- Carries the outer bearing of the axis on which a robot hand's index finger swings sideways. The inner bearing is in the palm.
- Datum: swing axis, square to the palm's front face; x right, z up.
- Bearing: flanged bush, 4 mm outside, 2 mm long, its flange toward the palm and seated 16 mm in front of the palm face.
- Palm: M2 threads at (11.2, 3.4) and (15.3, -2.7); 2 mm dowels standing 2.5 mm proud at (9.8, -5.1) and (13.3, 0.5).
- Keep clear: a servo's top face at z = -8; the foot of the middle finger's servo cradle, which lies 3 mm thick on the palm, right of x = 12.85 and above z = 3.9, its corner rounded to 2.4 mm; the servo in that cradle, right of x = 19.25 and above z = -2.5, its front 15 mm off the palm; the finger's right side, whose lower corner is at (9, 8) when straight and swings 7° to the right and 33° to the left. The finger also bends forward, over the bearing, with its underside still at z = 8. The first servo, and the cradle together with its own, can each be set 0.3 mm higher or lower.
- Bearing load up to 40 N across the axis.
- Ten a year.

The bearing must hang 16 mm in front of the palm, with support on the right only, as the finger sweeps the space above and to the left. So the cover is a plate 2 mm thick on a solid pillar, milled in one piece from 6061-T6. A separate pillar would add a joint just where the two bearings have to line up.

The pillar wraps round both screws and the lower dowel. That gives it a triangular foot, which resists tilting better than a row would. It clears the servo's top by 0.8 mm, the cradle's corner by 0.6 mm and the finger's corner by 1.7 mm at full inward swing. With the servo set highest and the cradle lowest, 0.5 mm and 0.4 mm are left. The servo in that cradle stays over 1 mm away from pillar and plate. The plate's top edge clears the bent finger by 1.3 mm at full inward swing.

Pillar foot, bush seat and dowel holes are all cut from the back in one setting, so the seat stays true to the dowels. The dowel holes are reamed to 2.02 mm for a close fit, and the screws pass through 2.2 mm holes. The plate is as thick as the bush is long.

CAD program (CadQuery, mm):

```python
"""Swing cover. The origin is on the swing axis, 9 mm in front of the palm's face; y runs back toward the palm."""

import math
import cadquery as cq

CHEEK_L = 9
CHEEK_R = 7
CHEEK_T = 2
END_BUSH_SEAT = 4
LEAD_IN = 0.3
PALM_Y = CHEEK_L
DOWEL_DEPTH = 3.5
DOWEL_CLOSE = 2.02                      # close fit on the palm's 2 mm dowels
DOWEL_PILOT = 1.9
COVER_OUTLINE = [(-5, -4.9, 1.5), (7.1, -4.9, 1.1), (8.5, -7.5, 1), (11.2, -7.5, 1), (12.2, -6.5, 1.1), (18.7, -6.5, 1), (18.7, -2.8, 2),
                 (12.6, 5.5, 1.5), (7.2, 5.5, 0.5), (6.3, 4.7, 1.1), (-5, 4.7, 4.7)]
COVER_SCREWS = [(11.2, 3.4), (15.3, -2.7)]
COVER_DOWELS = [(9.8, -5.1), (13.3, 0.5)]
PILLAR_R = (2, 2.4, 2.1)                # round the two screws and the lower dowel
CLEAR_M2 = 2.2


def across(y):
    """Workplane with x and z, at depth y; extrusions run toward -y, away from the palm."""
    return cq.Workplane("XZ", origin=(0, y, 0))


def mouths(y):
    """Workplane facing the palm at depth y, with z and x; holes run toward -y."""
    return cq.Workplane("ZX", origin=(0, y, 0))


def profile(corners):
    """Arcs of a closed outline through (u, v, corner radius)."""
    points, runs = [cq.Vector(u, v) for u, v, _ in corners], []
    for k, (p, (_, _, r)) in enumerate(zip(points, corners)):
        a, b = (points[k - 1] - p).normalized(), (points[(k + 1) % len(points)] - p).normalized()
        half = math.acos(a.dot(b)) / 2
        runs.append((p + a * (r / math.tan(half)), p + (a + b).normalized() * (r / math.sin(half) - r), p + b * (r / math.tan(half))))
    return runs


def belt(circles):
    """Arcs of an outline stretched anticlockwise round (u, v, radius)."""
    def normal(a, b):
        angle = math.atan2(b[1] - a[1], b[0] - a[0]) - math.acos((a[2] - b[2]) / math.dist(a[:2], b[:2]))
        return angle % math.tau
    runs = []
    for k, (u, v, r) in enumerate(circles):
        start, end = normal(circles[k - 1], circles[k]), normal(circles[k], circles[(k + 1) % len(circles)])
        sweep = (end - start) % math.tau
        runs.append([cq.Vector(u + r * math.cos(start + f * sweep), v + r * math.sin(start + f * sweep)) for f in (0, 0.5, 1)])
    return runs


def closed(plane, runs):
    """Closed wire of three-point arcs, joined by straight lines."""
    wire = plane.moveTo(runs[0][0].x, runs[0][0].y).threePointArc(runs[0][1], runs[0][2])
    for start, middle, end in runs[1:]:
        wire = wire.lineTo(start.x, start.y).threePointArc(middle, end)
    return wire.close()


plate = closed(across(-CHEEK_R), profile(COVER_OUTLINE)).extrude(CHEEK_T)
pillar = closed(
    across(PALM_Y),
    belt([(*COVER_SCREWS[0], PILLAR_R[0]), (*COVER_DOWELS[0], PILLAR_R[2]), (*COVER_SCREWS[1], PILLAR_R[1])]),
).extrude(PALM_Y + CHEEK_R)

screws = [(z, x) for x, z in COVER_SCREWS]
dowels = [(z, x) for x, z in COVER_DOWELS]

cover = (
    plate.union(pillar)
    # bush seat
    .copyWorkplane(mouths(-CHEEK_R))
    .pushPoints([(0, 0)])
    .cskHole(END_BUSH_SEAT, END_BUSH_SEAT + 2 * LEAD_IN, 90)
    # screws
    .copyWorkplane(mouths(PALM_Y))
    .pushPoints(screws)
    .hole(CLEAR_M2)
    # dowels, reamed over a deeper pilot
    .copyWorkplane(mouths(PALM_Y))
    .pushPoints(dowels)
    .cskHole(DOWEL_CLOSE, DOWEL_CLOSE + 2 * LEAD_IN, 90, DOWEL_DEPTH)
    .copyWorkplane(mouths(PALM_Y))
    .pushPoints(dowels)
    .hole(DOWEL_PILOT, DOWEL_DEPTH + 0.7)
)

result = cover
```
